When a filter funnel stands on a plain bottle, this part seals its base to the bottle's rim and lets the pump draw air out of the neck.

- Above it is a flat plate, 1.5 mm thick, with a 26 mm hole. Over the plate there is 2 mm of free height inside a 29.4 mm hub. From the hub an air channel, 8 mm wide, leads to the port for the pump's hose.
- The base's feet surround it at 72.6 mm diameter and reach 3.5 mm below the plate.
- A stem with six thin gussets passes through the middle, up to 20 mm across at the top. Air must pass round and between them.
- Bottle: GL45, 30 mm neck bore. Wider necks that fit between the feet should seal too.
- The funnel must find the centre of a GL45 neck by itself.
- Full vacuum in the bottle.
- It comes out by hand for brushing and goes back without tools. Autoclave at 121 °C.

Yearly need: 5,000.

Silicone seals on glass at low load, survives the autoclave and stretches enough to button in without tools. It is compression moulded and parted at the disc's upper edge, which keeps flash off the sealing face.

A disc 71 mm across and 1.5 mm thick covers the plate inside the feet, so any neck that fits there meets rubber. Below it a pilot, 29.6 mm across and 3.5 mm long, enters the 30 mm bore with 0.2 mm a side. Once the pump runs, the vacuum clamps the joint: 0.1 N/mm² × 707 mm² of neck = about 71 N.

The neck of the gasket is 26.4 mm across, a slight squeeze in the 26 mm hole. Above the plate a 28 mm lip overlaps the hole by 1 mm a side. It is 1.6 mm high, within the 2 mm available, and tapered so that it pushes through. The 23 mm bore leaves at least 1.5 mm round the gussets, and air also passes between them.

The part in OpenSCAD (millimetres):

```openscad
// Bottle gasket.

$fn = 180;

DRAFT = 0.2; // a side: the pilot's taper, and the play of the lip's tip in the hole
LEAD_IN = 0.5;
BASE_CLOSURE_T = 1.5;
GASKET_R = 35.5;
GASKET_T = 1.5;
GASKET_BORE_R = 11.5;
PILOT_R = 14.8;
PILOT_H = 3.5;
CLOSURE_BORE_R = 13;
GASKET_GRIP = 0.2;
LIP_R = 14;
LIP_H = 1.6;

function xy(c) = [c[0], c[1]];
function unit(v) = v / norm(v);

// Arc points that round the convex corner p between a and b, counterclockwise
function fillet(a, p, b, radius) =
    let (
        u = unit(a - p),
        v = unit(b - p),
        half = acos(u * v) / 2,
        centre = p + unit(u + v) * radius / sin(half),
        start = p + u * radius / tan(half) - centre,
        from = atan2(start[1], start[0]),
        steps = ceil($fn / 4)
    )
    [for (i = [0:steps])
        let (angle = from + (180 - 2 * half) * i / steps)
        centre + radius * [cos(angle), sin(angle)]];

// A face through corners [r, z] or [r, z, fillet radius]
module profile(corners) {
    n = len(corners);
    polygon([for (i = [0:n - 1])
        let (c = corners[i])
        each len(c) == 3
            ? fillet(xy(corners[(i + n - 1) % n]), xy(c), xy(corners[(i + 1) % n]), c[2])
            : [c]]);
}

// It pulls out for cleaning and lays hub and air channel open
neck = CLOSURE_BORE_R + GASKET_GRIP;
end = -GASKET_T - PILOT_H;
top = BASE_CLOSURE_T + LIP_H;

module gasket() {
    rotate_extrude()
        profile([
            [GASKET_BORE_R + LEAD_IN, end],
            [PILOT_R - DRAFT, end, 1],
            [PILOT_R, -GASKET_T],
            [GASKET_R, -GASKET_T, 0.5],
            [GASKET_R, 0],
            [neck, 0],
            [neck, BASE_CLOSURE_T],
            [LIP_R, BASE_CLOSURE_T],
            [LIP_R, BASE_CLOSURE_T + LEAD_IN],
            [CLOSURE_BORE_R - DRAFT, top],
            [GASKET_BORE_R, top]
        ]);
}

gasket();
```
